- Carries the hollow rubber tyre of a small robot's drive wheel.
- Datum: the drive shaft's shoulder, with distances outboard. The wheel's middle plane is at 17.3.
- Shaft: 5.4 diameter, two flats 3.7 apart, 8.3 long. These are its sizes at the shoulder; from there all its sides taper by 0.6° toward the end.
- Tyre: 65 outside, 26 wide. Its two beads are 2.2 wide, with a relaxed bore of 46.9, and want about 4% stretch. Rebates in its sides take flanges 51.5 in diameter and 1.4 thick. Its crown is 60.2 in diameter inside and too soft to carry the load unsupported.
- Fixed bracket and screw heads reach out to 3.4, from 14 off the axis.
- Load 4.25 N, stall torque 0.078 N·m.
- Goes on and off by hand, without tools or glue.
- Indoor toy; 40,000 a year.

The tyre sets the outside. The seat is 48.8, which stretches the beads 4%, between 51.5 flanges that fill the rebates. A ridge 1.8 wide rises from the seat to 60.2 and carries the crown. Without it the soft tyre would sag under load.

The barrel is open inboard, and its edge starts at 4.3, so it passes the screw heads by 0.9. Five spokes near the outboard face join it to a slim hub that reaches back to the shoulder. Behind each spoke a 1.3 rib deepens from 3 near the hub to about 7.5 at the barrel, where it stiffens the joint.

The socket is 0.1 clear of the shaft, and four crush ribs grip the flats by 0.1. The flats carry the torque, while the ribs only hold the wheel on. It runs on beyond the shaft to keep the hub's wall even.

ABS is tough enough and moulds cleanly. Two slides form the seat and ridge, and the gate sits on the ridge, hidden by the tyre.

The model, in CadQuery:

```python
"""Rim. z points outboard from the wheel's middle plane, so the shaft's shoulder is at z = -17.3."""

from math import cos, pi, radians, sin, sqrt, tan
import cadquery as cq

WHEEL_D, WHEEL_W = 65, 26
BOX_X = 32
SHAFT_D = 5.4
SHAFT_FLATS = 3.7
WHEEL_SHOULDER = 10.2
SOCKET_PLAY, LEAD_IN, DRAFT = 0.1, 0.3, 0.6
CRUSH_FIT, CRUSH_RIB_D, CRUSH_RIB_PITCH = 0.1, 1, 2  # two ribs on each flat of a socket
WHEEL_X = 59.5
RIM_D, RIM_SEAT_D, RIM_FLANGE, RIM_BORE_D, RIM_LIP_D, RIM_LEDGE_D = 51.5, 48.8, 1.4, 46.2, 45.4, 41.6
LEDGE_Z, WEB_Z, STAR_Z = 10, 8.4, 12.4
SPOKES, SPOKE_TIP_W, SPOKE_EDGE_R, STAR_ROOT_R, STAR_FILLET = 5, 5.6, 0.7, 10, 3
DISH_D, DISH_DEPTH, HUB_D = 15.5, 2.2, 8.6
PIP_R, PIP_BEARING, PIP_D, PIP_H = 3.5, radians(-100), 3, 0.7  # off centre in the dish
RIB_T, RIB_H = 1.3, (3, 8)  # behind each spoke, at hub and rim
TREAD_DEPTH = 0.7
TYRE_WALL = 1.7
RIDGE_W = 1.8  # a ridge round the rim carries the hollow tyre's crown, so that 4.2 N squash it 0.25


def polar(radius, angle):
    return radius * cos(angle), radius * sin(angle)


def outline(corners):
    """A closed sketch through corners (x, y); a third number rounds that corner."""
    sketch = cq.Sketch().face(cq.Wire.makePolygon([cq.Vector(*corner[:2]) for corner in corners], close=True))
    for x, y, *radius in corners:
        if radius:
            sketch = sketch.vertices(cq.selectors.NearestToPointSelector((x, y, 0))).fillet(radius[0]).reset()
    return sketch


def turned(corners):
    """A round body about z, from the corners (radius, z) of its section."""
    return cq.Workplane("XZ").placeSketch(outline(corners)).revolve(360, (0, 0, 0), (0, 1, 0))


def drafted(diameter, start, end, angle=1.0):
    """A boss or a core pin along z, which has its diameter at its free end and widens toward start."""
    wide = diameter / 2 + abs(end - start) * tan(radians(angle))
    return turned([(0, start), (wide, start), (diameter / 2, end), (0, end)])


def two_flats(diameter, flats, z=0.0):
    r, y = diameter / 2, flats / 2
    x = sqrt(r**2 - y**2)
    return (
        cq.Workplane("XY", origin=(0, 0, z))
        .moveTo(-x, -y)
        .lineTo(x, -y)
        .threePointArc((r, 0), (x, y))
        .lineTo(-x, y)
        .threePointArc((-r, 0), (-x, -y))
        .close()
        .val()
    )


def shaft_socket(z, depth):
    """The socket for the TT shaft, from its chamfered mouth at z up to z + depth. Its walls are free, and only its ribs grip."""
    diameter, flats = SHAFT_D + SOCKET_PLAY, SHAFT_FLATS + SOCKET_PLAY
    crest, slim = (SHAFT_FLATS - CRUSH_FIT) / 2, 2 * depth * tan(radians(DRAFT))
    rib = SOCKET_PLAY + CRUSH_FIT
    socket = cq.Solid.makeLoft([two_flats(diameter, flats, z), two_flats(diameter - slim, flats - slim, z + depth)])
    cone = cq.Solid.makeCone(CRUSH_RIB_D / 2, (CRUSH_RIB_D + slim) / 2, depth)
    ribs = (
        cq.Workplane("XY", origin=(0, 0, z))
        .rarray(CRUSH_RIB_PITCH, 2 * crest + CRUSH_RIB_D, 2, 2)
        .eachpoint(lambda loc: cone.moved(loc), useLocalCoordinates=True)
    )
    mouth = cq.Solid.makeLoft([two_flats(diameter + 2 * LEAD_IN, flats + 2 * LEAD_IN, z),
                               two_flats(diameter - 2 * rib, flats - 2 * rib, z + LEAD_IN + rib)])
    return cq.Workplane(obj=socket).cut(ribs).union(cq.Workplane(obj=mouth))


HUB_END = BOX_X + WHEEL_SHOULDER - WHEEL_X
FLANGE_Z = WHEEL_W / 2 - RIM_FLANGE
DISH_Z = STAR_Z - DISH_DEPTH
RIDGE_R = WHEEL_D / 2 - TREAD_DEPTH - TYRE_WALL

side, flange, seat, lip, ledge = WHEEL_W / 2, RIM_D / 2, RIM_SEAT_D / 2, RIM_LIP_D / 2, RIM_LEDGE_D / 2

corners = []
for k in range(SPOKES):
    middle, spread = 2 * pi * k / SPOKES, SPOKE_TIP_W / 2 / lip
    corners += [polar(lip, middle - spread), polar(lip, middle + spread), (*polar(STAR_ROOT_R, middle + pi / SPOKES), STAR_FILLET)]
star = (
    cq.Workplane("XY", origin=(0, 0, WEB_Z))
    .placeSketch(outline(corners))
    .extrude(STAR_Z - WEB_Z, taper=3)
    .faces(">Z")
    .edges()
    .fillet(SPOKE_EDGE_R)
)
# The spokes fall away to the ledge, and the middle is dished
star = star.intersect(turned([(0, WEB_Z), (lip, WEB_Z), (lip - 0.5, LEDGE_Z - 0.3), (ledge - 0.3, STAR_Z - 0.7, 2),
                              (ledge - 5, STAR_Z + 0.1), (0, STAR_Z + 0.1)]))
star = star.cut(turned([(0, DISH_Z), (DISH_D / 2 - 0.6, DISH_Z, 1), (DISH_D / 2, STAR_Z + 0.02, 0.6),
                        (DISH_D / 2 + 1, STAR_Z + 0.02), (0, STAR_Z + 1)]))

low, high = (WEB_Z - height for height in RIB_H)
rib = (
    cq.Workplane("XY", origin=(0, 0, WEB_Z))
    .moveTo(HUB_D / 2 - 0.5, 0)
    .rect(seat - HUB_D / 2, RIB_T, centered=(False, True))
    .extrude(-RIB_H[1] - 1, taper=DRAFT)
    .intersect(turned([(0, WEB_Z), (seat, WEB_Z), (seat, high), (STAR_ROOT_R, low), (0, low)]))
)

rim = turned([(RIM_BORE_D / 2, -side, 0.4), (flange, -side, 0.4), (flange, -FLANGE_Z), (seat, -FLANGE_Z), (seat, FLANGE_Z),
              (flange, FLANGE_Z), (flange, side, 0.5), (lip, side, 0.6), (lip - 0.2, LEDGE_Z), (ledge, LEDGE_Z, 0.4),
              (ledge - 0.1, WEB_Z), (lip, WEB_Z)])
half = RIDGE_W / 2
rim = rim.union(turned([(seat - 0.5, -half - 0.1), (RIDGE_R, -half, LEAD_IN), (RIDGE_R, half, LEAD_IN), (seat - 0.5, half + 0.1)]))
rim = rim.union(star)
for k in range(SPOKES):
    rim = rim.union(rib.rotate((0, 0, 0), (0, 0, 1), 360 * k / SPOKES))
rim = rim.union(drafted(PIP_D - 0.8, DISH_Z, DISH_Z + PIP_H, 30).translate((*polar(PIP_R, PIP_BEARING), 0)))
rim = rim.union(drafted(HUB_D, WEB_Z, HUB_END, DRAFT))
# The socket runs on past the shaft, to keep the hub's wall even
rim = rim.cut(shaft_socket(HUB_END, WEB_Z - HUB_END))

result = rim
```
